- Upright post in a two-wheel bogie. It carries the pivot on which one end of a field machine rests and turns.
- Datum: the pivot's axis and the top of the cross bar below, a tube 100 mm wide with 6 mm side walls.
- Above, a flat collar lies with its underside 280 mm over the datum. A 60 mm spigot in the collar ends flush with that underside.
- A 50 mm square strut leans against the post's outer side, centred 230 mm up.
- Locking pins of 30 mm pass upright, 120 mm to either side of the axis.
- Load: 25 kN down, with a bending moment of up to 13 kN m in any direction.
- All joints are welded. Mud and rain.
- 20 a year.

Bending decides this post; the weight hardly counts. A square tube of 90 x 90 x 8 mm has a section modulus of about 62,700 mm³. With no help from the strut, 13 kN m square to a side gives 207 MPa. Across the corners the modulus is only about 47,300 mm³, and the same moment gives 275 MPa. The 25 kN add about 10 MPa. S355 yields at 355 MPa and carries these 285 MPa, with a factor of about 1.25.

Square tube is as strong along the bar as across it, and keeps three quarters of that strength across its corners, which is enough for the changing direction of the moment. It also gives the strut a flat face to weld to. At 90 mm wide its side walls stand almost over those of the 100 mm bar, so the load goes down into the walls and not into the middle of the bar's top. The locking pins pass 60 mm clear of it.

It is a plain length of 280 mm, sawn square at both ends, without holes. It is welded in and painted with the bogie frame.

The model, in build123d:

```python
"""King post, drawn lying along X: its foot on the cross bar is at x = 0, its top under the collar at x = 280, and the pivot's axis is the X axis."""

import math
from collections import namedtuple
from build123d import *

def sin(degrees):
    return math.sin(math.radians(degrees))


def cos(degrees):
    return math.cos(math.radians(degrees))


ON_BASE = (Align.CENTER, Align.CENTER, Align.MIN)
SWIVEL_BOTTOM = 1070
SPINDLE_SHOULDER_H = 20
THRUST_T = 5
COLLAR_T = 15
PORTAL_TOP = 750
KING_POST_SIZE = 90
COLLAR_Z = SWIVEL_BOTTOM - THRUST_T - SPINDLE_SHOULDER_H - COLLAR_T
Length = namedtuple("Length", "section length start end holes", defaults=(0, 0, ()))


def box_section(w, h, wall):
    return {"type": "box", "w": w, "h": h, "wall": wall, "r": min(2 * wall, 10)}


KING_POST = Length(box_section(KING_POST_SIZE, KING_POST_SIZE, 8), COLLAR_Z - PORTAL_TOP)
cut = KING_POST

section = cut.section
spare = 2 * section.get("w", section.get("d", 0))
with BuildPart() as bar:
    with BuildSketch(Plane.YZ.offset(-spare)):
        if section["type"] == "box":
            RectangleRounded(section["w"], section["h"], section["r"])
            RectangleRounded(section["w"] - 2 * section["wall"], section["h"] - 2 * section["wall"], section["r"] - section["wall"], mode=Mode.SUBTRACT)
        elif section["type"] == "rect":
            Rectangle(section["w"], section["h"])
        elif section["type"] == "angle":
            Rectangle(section["w"], section["wall"], align=Align.MIN)
            Rectangle(section["wall"], section["h"], align=Align.MIN)
        elif section["type"] == "polygon":
            Polygon(*section["outline"], align=None)
        else:
            Circle(section["d"] / 2)
            if "wall" in section:
                Circle(section["d"] / 2 - section["wall"], mode=Mode.SUBTRACT)
    extrude(amount=cut.length + 2 * spare, dir=(1, 0, 0))
    if spare:
        split(bisect_by=Plane((0, 0, 0), z_dir=(cos(cut.start), -sin(cut.start), 0)), keep=Keep.TOP)
        split(bisect_by=Plane((cut.length, 0, 0), z_dir=(cos(cut.end), -sin(cut.end), 0)), keep=Keep.BOTTOM)
    for hole in cut.holes:
        with Locations(Plane(hole.at, z_dir=hole.along)):
            Cylinder(hole.d / 2, hole.depth, align=ON_BASE, mode=Mode.SUBTRACT)

result = bar.part
```
